- Tray of a keyboard drawer in a machine cabinet. Datum: the back of the drawer's front sheet, to which the tray is welded.
- Opening: 490 mm wide and 70 mm high.
- Slides: one on each side, 12.7 mm thick and 350 mm long, starting 16.8 mm behind the datum. Their centreline is at mid-height of the opening.
- Each slide has M4 threads 46.8 and 326.8 mm behind the datum. The screws go in from inside the tray.
- Contents: a keyboard 380 × 130 × 17 mm, with its lead leaving upward. Hands press down with about 50 N.
- Dust gets in; the tray is painted together with its front.
- Build rate: 150 a year.

The slides take 25.4 mm of the 490 mm opening, which leaves 464.6 mm. A tray of that width would have no play: paint on the two walls alone adds about 0.15 mm, and a welded opening that comes out narrow would make the slides bind. The tray is therefore 463.6 mm wide outside. That takes the paint and an opening up to 0.8 mm narrow, and shims go between slides and walls where play remains. The keyboard fits with about 80 mm to spare.

It is one blank of 1.2 mm DC01, laser-cut and folded up on three sides. The fourth side stays open, because the drawer's front closes it and is welded there. The folds stiffen the floor against the hands. Their top edges would be sharp as cut, where hands reach in and the keyboard's lead passes over the back wall, so they are brushed to a 0.25 mm break before painting.

The walls are 48 mm high, with the 4.5 mm screw holes 26 mm above the underside. In the 70 mm opening this leaves 9 mm below the tray and 13 mm above it. A length of 372 mm carries the side walls past the slides, which end at 366.8 mm.

The corners are left open between the folds, so the press brake can make them in any order and no corner needs welding.

The model, in FreeCAD:

```python
"""Drawer tray. Its open front edge is welded to the drawer front."""

import math

import FreeCAD as App
import Part
from FreeCAD import Vector

CLEAR = {3: 3.4, 4: 4.5, 5: 5.5, 6: 6.6, 8: 9, 10: 11}
WIDTH = 1100
TUBE = 40
BAY_W = (WIDTH - 3 * TUBE) / 2
SHEET = 1.2
RUNNER_T = 12.7
RUNNER_BACK = 18
RUNNER_DRAWER_HOLES = (30, 310)
BRUSHED = 0.25  # the break on cut edges that a hand meets
TRAY_PLAY = 1  # for paint and a narrow opening; shims at the slides take up the rest
TRAY_W, TRAY_L, TRAY_H, TRAY_DROP = BAY_W - 2 * RUNNER_T - TRAY_PLAY, 372, 48, 26


def fold(a, b, t, length):
    """A right-angle bend, its inner radius t: its outer corner along y from the origin, its legs along x and z."""
    r = 2 * t
    outer = r - r * math.sqrt(0.5)
    inner = r - t * math.sqrt(0.5)
    edges = [
        Part.makePolygon([Vector(r, 0, 0), Vector(a, 0, 0), Vector(a, 0, t), Vector(r, 0, t)]),
        Part.Arc(Vector(r, 0, t), Vector(inner, 0, inner), Vector(t, 0, r)).toShape(),
        Part.makePolygon([Vector(t, 0, r), Vector(t, 0, b), Vector(0, 0, b), Vector(0, 0, r)]),
        Part.Arc(Vector(0, 0, r), Vector(outer, 0, outer), Vector(r, 0, 0)).toShape(),
    ]
    section = Part.Wire([e for part in edges for e in part.Edges])
    return Part.Face(section).extrude(Vector(0, length, 0))


corner = 2 * SHEET
floor = Part.makeBox(TRAY_W - 2 * corner, TRAY_L - corner, SHEET, Vector(corner - TRAY_W / 2, 0, 0))

left = fold(2 * corner, TRAY_H, SHEET, TRAY_L - corner)
left.Placement = App.Placement(Vector(-TRAY_W / 2, 0, 0), App.Rotation())

right = fold(2 * corner, TRAY_H, SHEET, TRAY_L - corner)
right.Placement = App.Placement(
    Vector(TRAY_W / 2, TRAY_L - corner, 0), App.Rotation(Vector(0, 0, 1), 180)
)

back = fold(2 * corner, TRAY_H, SHEET, TRAY_W - 2 * corner)
back.Placement = App.Placement(
    Vector(corner - TRAY_W / 2, TRAY_L, 0), App.Rotation(Vector(0, 0, 1), -90)
)

tray = floor.multiFuse([left, right, back]).removeSplitter()

for y in RUNNER_DRAWER_HOLES:
    start = Vector(-TRAY_W / 2 - 1, RUNNER_BACK - SHEET + y, TRAY_DROP)
    tray = tray.cut(Part.makeCylinder(CLEAR[4] / 2, TRAY_W + 2, start, Vector(1, 0, 0)))

top_edges = [e for e in tray.Edges if abs(e.CenterOfMass.z - TRAY_H) < 1e-4]
tray = tray.makeChamfer(BRUSHED, top_edges)

result = tray
Part.show(result)
```
